Across the rear of a robot's 100 mm wide steel spine, something must hold the chest cover, the back cover and a 0.8 kg battery. Take as datum the centre of the chest cover's four M4 screws, which stand at ±122 mm across and ±33 mm up. The back cover's two M4 screws come in from behind at ±85 mm, 20 mm up; the battery's at ±66 mm, 8 mm down; an M4 earth screw at 80 mm to one side, 25 mm down. A 6 mm hex key must also pass at ±66 mm. It slants at 30° to the spine and crosses the spine's rear face 38 mm up, dropping to 30 mm up when 5 mm further back. A person may push a cover screw with 100 N. Fifty a year.

Everything lies in one plane, so a flat plate does it: 5 mm mild steel, laser cut, tapped and welded to the spine. At 264 x 90 mm it leaves 10 mm or more from the outer screws to the edge.

The chest screws pass through 4.5 mm holes. The other five holes are tapped M4, and 5 mm of steel gives them seven turns.

Two notches, 22 mm wide and 20 mm deep, open the top edge for the hex key. Its centre line clears their lower edge by only about 2 mm, so a straight key would rub. A ball-ended key, tilted slightly upward, passes.

The weakest section is at a notch, 64 mm inboard of an outer screw. There a 100 N push gives 6.4 N·m on 73 x 5 mm, or about 21 MPa.

The part in CadQuery (millimetres):

```python
"""Cross plate. y runs up the spine, z rearward from its rear face; the centre of the four chest screws lies at (0, -120, 0)."""

import cadquery as cq

TOP_BOLTS = (132, 60)
CROSS_PLATE = (264, 90)
CROSS_T = 5
CROSS_AT = -120
CHEST_BOLTS = (244, 66)
BACK_BOLTS = (85, -100)
DRIVER_WAY, DRIVER_WAY_Y = 22, -84  # the hex key's notches: their width, and the y of their round ends' centres
MODULES = {"Drive supply": (0, 42, 300, 85, 41, 1800, "enclosed power supply 230 V to 48 V, 1600 W"),
           "Logic supply": (128, 170, 43, 130, 86, 550, "compact enclosed power supply for fan air, 230 V to 24 V, 400 W"),
           "Control computer": (-136, 164, 56, 120, 110, 1300, "fanless industrial computer with disk, 24 V 40 W"),
           "Safety contactor": (-76, 272, 46, 44, 85, 450, "two contactors in series with mirror contacts and precharge, 48 V 40 A"),
           "Brake chopper": (0, 272, 50, 44, 70, 600, "brake chopper with resistor, 48 V 40 A, and two arm outlets, each fused 15 A"),
           "Bus gateway": (-143, 272, 30, 44, 70, 150, "EtherCAT to CAN FD gateway, 24 V 3 W"),
           "Mains filter": (100, 272, 90, 44, 50, 400, "mains filter with earth tabs, 250 V 10 A")}
FRAME_MODULES = {"Fuse block": (0, -366, 44, 50, 45, 120, "fuse block, eight ways of 24 V: safety relay 6 A, computer 3 A, two arms and head servos 2 A, gateway and two fans 1 A"),
                 "Safety relay": (0, -280, 60, 70, 60, 300, "programmable two-channel safety relay, PL d, 24 V 6 W: stop, guard, hold-to-run and selector inputs, monitored reset, "
                                  "timed and test-pulsed 2 A outputs, safe speed and torque limits over two CAN lines"),
                 "Buffer battery": (0, -128, 120, 56, 60, 800, "DC buffer module with NiMH battery, charger and fuse, 24 V 2 Ah, 10 A")}
MODULE_EAR = 12
FRAME_EARTH = (-80, -145)
METRIC = {2: (0.4, 2.4, 3.8, 1.5), 2.5: (0.45, 2.9, 4.5, 2), 3: (0.5, 3.4, 5.5, 2.5), 4: (0.7, 4.5, 7, 3), 6: (1, 6.6, 10, 5), 8: (1.25, 9, 13, 6), 10: (1.5, 11, 16, 8), 12: (1.75, 13.5, 18, 10)}


def corners(size, y=0):
    return [(a * size[0] / 2, y + b * size[1] / 2) for a, b in ((-1, -1), (1, -1), (1, 1), (-1, 1))]


def clear(m):
    return METRIC[m][1]


def module_sizes(name):
    return {**MODULES, **FRAME_MODULES}[name]


def module_screws(name):
    x, y, length, width = module_sizes(name)[:4]
    dx, dy = (0, (width + MODULE_EAR) / 2) if width > length else ((length + MODULE_EAR) / 2, 0)
    return [(x + dx, y + dy), (x - dx, y - dy)]


def back_bolts(x_y):
    return [(side * x_y[0], x_y[1]) for side in (1, -1)]


driver_ways = (
    cq.Workplane("XY")
    .pushPoints(back_bolts((TOP_BOLTS[0] / 2, DRIVER_WAY_Y + DRIVER_WAY)))
    .slot2D(3 * DRIVER_WAY, DRIVER_WAY, 90)
    .extrude(CROSS_T)
)

plate = (
    cq.Workplane("XY", origin=(0, CROSS_AT, 0))
    .box(*CROSS_PLATE, CROSS_T, centered=(True, True, False))
    .edges("|Z").fillet(8)
    .cut(driver_ways)
    .faces(">Z").workplane(origin=(0, 0, 0))
    .pushPoints(corners(CHEST_BOLTS, y=CROSS_AT))
    .hole(clear(4))
    .faces(">Z").workplane(origin=(0, 0, 0))
    .pushPoints([*back_bolts(BACK_BOLTS), FRAME_EARTH, *module_screws("Buffer battery")])
    .hole(4)
)

result = plate
```
